Please design the rear lid over the electronics bay of a firefighting robot. Two motor drivers hang under it on a tray, about 3 kg in all, and must lose their heat through it. Hose water hits it from above.

x runs from the centreline to the robot's left, y rearward. The lid rests on a foam gasket with a 28 mm rim and must stay within x ±210 and y −257 to 456. Pipework leaves 8 mm above the gasket.

- M6 threads in the frame: x ±192 at y −242, −73.5, 95, 263.5 and 432; x ±64 at y −242 and 432.
- Tray, at four M6 fixings: x ±55, y 205 and 385.
- M16 fittings: (−165, −205), (−90, 130), (−90, 165), (−90, 200), (−160, −147), (165, −205), (110, −22), (−110, −12), (90, 325), (−150, 325), (−110, 305), (150, 305), (−90, −46).

Sixty a year.

The lid is a cover, a heat sink and a connector panel at once, which points to a flat aluminium plate. Steel would rust at its cut holes and spread the heat worse. I take 5052-H32, laser-cut, drilled and left bare.

At 4 mm it uses half the height under the pipework, and it is stiff enough to press the foam between screws 168.5 mm apart. The plate measures 412 × 702 mm, which leaves 4 mm to each side limit, and its corners are rounded to 12 mm.

Fourteen 7 mm holes let the M6 screws find their threads in the frame. The tray's four holes are 6 mm, for studs pressed in from above and set in sealant. A tray bolted straight through would need loose screws and seals. The M16 fittings get 16.3 mm holes and seal on the flat faces round them.

There are no folds and no threads. Laser and drill make every shape, so sixty a year need no tool.

The part in CadQuery (millimetres):

```python
"""Deck lid."""

from math import ceil
import cadquery as cq

LID_X, LID_Y, LID_T, LID_RIM = 206, (-578, 446), 4, 28
LID_SPLIT = -257
LID_SCREW_X = (64, 192)
REAR_LID = (LID_SPLIT + 1, LID_Y[1])
SCREW_SPACING = 170
SOCKETS = {"right lamp": (-82, -594), "range": (-52, -594), "left lamp": (82, -594), "valve": (-160, -147), "pressure": (165, -205), "beacon": (110, -22), "spray": (-110, -12),
           "stop": (90, 325), "video": (-150, 325), "right whip": (-110, 305), "left whip": (150, 305)}
GLANDS = {"monitor": (-165, -205), "head": (-90, 130), "network": (-90, 165), "gas": (-90, 200)}
BREATHER_AT = (-90, -46)
DRIVER_TRAY_STUDS = [(x, y) for x in (-55, 55) for y in (205, 385)]  # the tray's nuts are reached from below


def panel_screws(span, rim, inner, outer):
    first, last = span[0] + rim / 2, span[1] - rim / 2
    gaps = ceil((last - first) / SCREW_SPACING)
    return [(s * x, y) for s in (-1, 1) for x, y in [(inner, first), (inner, last), *[(outer, first + (last - first) * k / gaps) for k in range(gaps + 1)]]]


LID_SCREWS = panel_screws(REAR_LID, LID_RIM, *LID_SCREW_X)
LID_SOCKETS = {name: at for name, at in SOCKETS.items() if at[1] > LID_SPLIT}

plate = (
    cq.Workplane("XY")
    .moveTo(0, (REAR_LID[0] + REAR_LID[1]) / 2)
    .rect(2 * LID_X, REAR_LID[1] - REAR_LID[0])
    .extrude(LID_T)
    .edges("|Z")
    .fillet(12)
)

result = (
    plate.faces(">Z")
    .workplane(origin=(0, 0, LID_T))
    .pushPoints(LID_SCREWS)
    .hole(7)
    .pushPoints(DRIVER_TRAY_STUDS)
    .hole(6)
    .pushPoints([*GLANDS.values(), *LID_SOCKETS.values(), BREATHER_AT])
    .hole(16.3)
)
```
